- Closes one end of a lobe blower's air chamber, carries two shafts and holds their oil bath. One design serves both ends.
- Datum: inner face z = 0, origin midway between shafts at x = ±76.
- Case: 244.6 mm bores; 12 mm dowels at (218, ±71), 15 mm proud.
- M12 studs pass at x = ±37, ±111, ±185 with y = ±146, and at x = ±223 with y = ±36, ±99. They also clamp a cover outside, placed by 12 mm dowels at (±223, 0).
- Each shaft: 108 mm collar to z = 9.3; 130.05 mm seal insert, z = 17 to 51, to be vented to the open air at z = 32; 130 mm bearing from z = 51, 31 or 46 mm wide. A plate with four M10 screws on a 150 mm circle clamps the wide one.
- Oil 70 mm below the shafts; M20 × 1.5 fittings.
- Load: up to 12 kN per bearing, 1.72 bar on the chamber.
- 600 a year.

Bearing seats, oil room and vents in one piece mean a casting. Grey iron, sand cast, is stiff and machines well.

The plate is 97 mm thick, so the wide bearing ends level with the outer face. The hubs stop 0.3 mm lower, so that the clamp plate presses on the bearing ring and not on the hub. Insert and bearing share one straight 129.96 mm bore from z = 17, cut in one set-up. A 109 mm neck clears the collar and leaves the insert a shoulder.

The oil room is 414 × 262 mm, with deeper wells round the hubs. Twelve pockets open at the edge and keep the iron from being solid there. An 8 mm vent runs from the bottom edge to each seat, inside a web, so it never meets the oil.

To serve either end, the plate has oil ports on both sides at the oil level, two on top and one below. The dowel holes for the case are a slip fit; those for the cover are tight.

The model, in CadQuery:

```python
"""End plate."""

import math
import cadquery as cq

CENTRES = 152
HALF = CENTRES / 2
DRAFT = 1.5
PITCH = {6: 1, 10: 1.5, 12: 1.75, 16: 2, 20: 1.5, 15.875: 25.4 / 11, 19.05: 25.4 / 10}
CLEAR = {6: 6.6, 10: 11, 12: 13.5}
BARREL_R = 136
STUD_PITCH, STUD_X, STUD_Z, STUD_SIDE = 74, 223, 146, (36, 99)
STUDS = [(STUD_PITCH * (k - 2.5), s * STUD_Z) for s in (1, -1) for k in range(6)] + [(s * STUD_X, t * z) for s in (1, -1) for t in (1, -1) for z in STUD_SIDE]
STUD_CLEAR = CLEAR[12]
CASE_DOWELS = [(218, 71), (218, -71)]
COVER_DOWELS = [(STUD_X, 0), (-STUD_X, 0)]
DOWEL_IN, DOWEL_TIGHT, DOWEL_SLIP = 25, 11.97, 12.03
PLATE_W, PLATE_H, PLATE_R, PLATE_T = 472, 320, 44, 97
POCKET_Z, POCKET_RIBS, SIDE_RIB, CORNER_RIB = (11, 54), ((0, 28), (HALF, 24), (-HALF, 24)), 36, 22
SUMP_W, SUMP_H, SUMP_R, SUMP_Z = 414, 262, 22, 62
WELL_R, WELL_Z, HUB_R, WEB_T = 122, 18, 86, 22
HUBS = [(-HALF, 0), (HALF, 0)]
NECK_D = 109
SEAT_D = 130
INSERT_Z = 17
SEAT_BORE = SEAT_D - 0.04  # N7, for bearings of ISO 15 size 60 x 130
VENT_D, VENT_Z = 8, 32
OIL_D, OIL_Z, OIL_X, OIL_LEVEL = 20, 77, 146, -70  # M20 x 1.5
OIL_PORTS = {"breather": (-OIL_X, PLATE_H / 2, 0), "fill": (OIL_X, PLATE_H / 2, 0), "glass": (-PLATE_W / 2, OIL_LEVEL, 90), "spare": (PLATE_W / 2, OIL_LEVEL, -90), "drain": (0, -PLATE_H / 2, 180)}
CLAMP_PCD = 150
CLAMP_DEPTH = 18
PINCH = 0.3  # the hubs end so far below the fixed bearings, so that the clamp plates squeeze the rings; their screws take 20 N m
CLAMP_SCREWS = [(CLAMP_PCD / 2 * math.cos(a), CLAMP_PCD / 2 * math.sin(a)) for a in (math.radians(45 + 90 * k) for k in range(4))]


def tap_drill(d):
    """The stock drill for a thread."""
    return round(d - PITCH[d], 1) if d < 14 else round(2 * (d - PITCH[d])) / 2


def drill_depth(d, depth):
    return depth + math.ceil(3 * PITCH[d])


def turned(*profile):
    """A ring or shaft from its (diameter, z) corners."""
    return cq.Workplane("XZ").polyline([(d / 2, z) for d, z in profile]).close().revolve(360, (0, 0), (0, 1))


def drilled(d, depth):
    """A blind hole down from z = 0, with its drill point."""
    return turned((0, 0), (d, 0), (d, -depth), (0, -depth - 0.3 * d))


def tapped(d, depth):
    return turned((0, 0), (d, 0), (d, -depth), (tap_drill(d), -depth), (tap_drill(d), -drill_depth(d, depth)), (0, -drill_depth(d, depth) - 0.3 * tap_drill(d)))


def plate_pockets(reach=20):
    """The twelve pockets round the end plate's edge."""
    plan = (
        cq.Sketch()
        .rect(PLATE_W + 2 * reach, PLATE_H + 2 * reach)
        .slot(CENTRES, 2 * BARREL_R, mode="s")
        .rect(2 * PLATE_W, SIDE_RIB, mode="s")
    )
    for x, width in POCKET_RIBS:
        plan = plan.push([(x, 0)]).rect(width, 2 * PLATE_H, mode="s").reset()
    corners = [
        cq.Location(cq.Vector(s * (PLATE_W / 2 - PLATE_R), t * (PLATE_H / 2 - PLATE_R), 0), cq.Vector(0, 0, 1), 45 * s * t)
        for s in (1, -1)
        for t in (1, -1)
    ]
    plan = plan.push(corners).rect(PLATE_H / 1.5, CORNER_RIB, mode="s").reset()
    return (
        cq.Workplane("XY", origin=(0, 0, POCKET_Z[0]))
        .placeSketch(plan)
        .extrude(POCKET_Z[1] - POCKET_Z[0])
        .edges()
        .fillet(4)
    )


def plate_sump():
    """The oil room round the two bearing hubs."""
    plan = (
        cq.Sketch()
        .slot(CENTRES, 2 * WELL_R)
        .push(HUBS)
        .circle(HUB_R + 2, mode="s")
        .rect(WEB_T, PLATE_H, mode="s")
        .reset()
        .rect(PLATE_W, WEB_T, mode="s")
        .vertices()
        .fillet(8)
        .reset()
    )
    wells = (
        cq.Workplane("XY")
        .placeSketch(plan)
        .extrude(SUMP_Z - WELL_Z + 1, taper=DRAFT)
        .faces(">Z")
        .edges()
        .fillet(4)
    )

    depth = PLATE_T - SUMP_Z
    outline = cq.Sketch().rect(SUMP_W, SUMP_H).vertices().fillet(SUMP_R).reset()
    room = cq.Workplane("XY").placeSketch(outline).extrude(depth, taper=DRAFT)
    for x, y in HUBS:
        room = room.cut(cq.Workplane(obj=cq.Solid.makeCone(HUB_R - 1, HUB_R, depth, cq.Vector(x, y, 0))))
    # the two edges where the hubs meet
    room = room.edges(cq.selectors.BoxSelector((-1, -HUB_R, -1), (1, HUB_R, depth + 1))).fillet(8)
    room = room.faces(">Z").edges().fillet(3)

    return [
        room.rotate((0, 0, 0), (1, 0, 0), 180).translate((0, 0, PLATE_T)),
        wells.rotate((0, 0, 0), (1, 0, 0), 180).translate((0, 0, SUMP_Z + 1)),
    ]


OIL_WALL = (PLATE_W - SUMP_W) / 2 + 3
VENT_L = (PLATE_H - SEAT_D) / 2 + 2

plate = (
    cq.Workplane("XY")
    .rect(PLATE_W, PLATE_H)
    .extrude(PLATE_T)
    .edges("|Z")
    .fillet(PLATE_R)
    .faces(">Z")
    .workplane(origin=(0, 0, PLATE_T))
    .pushPoints(STUDS)
    .hole(STUD_CLEAR)
)
plate = plate.cut(plate_pockets())
for room in plate_sump():
    plate = plate.cut(room)

# bearing seats and hub ends
plate = (
    plate.faces(">Z")
    .workplane(origin=(0, 0, PLATE_T))
    .pushPoints(HUBS)
    .cboreHole(NECK_D, SEAT_BORE, PLATE_T - INSERT_Z)
    .faces(">Z")
    .workplane(origin=(0, 0, PLATE_T))
    .slot2D(CENTRES + 2 * WELL_R, 2 * WELL_R)
    .cutBlind(-PINCH)
)
for hub_x, hub_y in HUBS:
    for x, y in CLAMP_SCREWS:
        plate = plate.cut(tapped(10, CLAMP_DEPTH).translate((hub_x + x, hub_y + y, PLATE_T - PINCH)))

# dowels
plate = plate.cut(cq.Workplane("XY").pushPoints(CASE_DOWELS).circle(DOWEL_SLIP / 2).extrude(POCKET_Z[0] + 1))
for x, y in COVER_DOWELS:
    plate = plate.cut(drilled(DOWEL_TIGHT, DOWEL_IN + 3).translate((x, y, PLATE_T)))

# oil ports
for x, y, turn in OIL_PORTS.values():
    port = cq.Workplane("XZ").circle(OIL_D / 2).extrude(OIL_WALL)
    plate = plate.cut(port.rotate((0, 0, 0), (0, 0, 1), turn).translate((x, y, OIL_Z)))

# air that leaks along the shafts into the seal inserts leaves here
vents = cq.Workplane("XZ", origin=(0, -PLATE_H / 2, VENT_Z)).pushPoints(HUBS).circle(VENT_D / 2).extrude(-VENT_L)
plate = plate.cut(vents)

result = plate
```
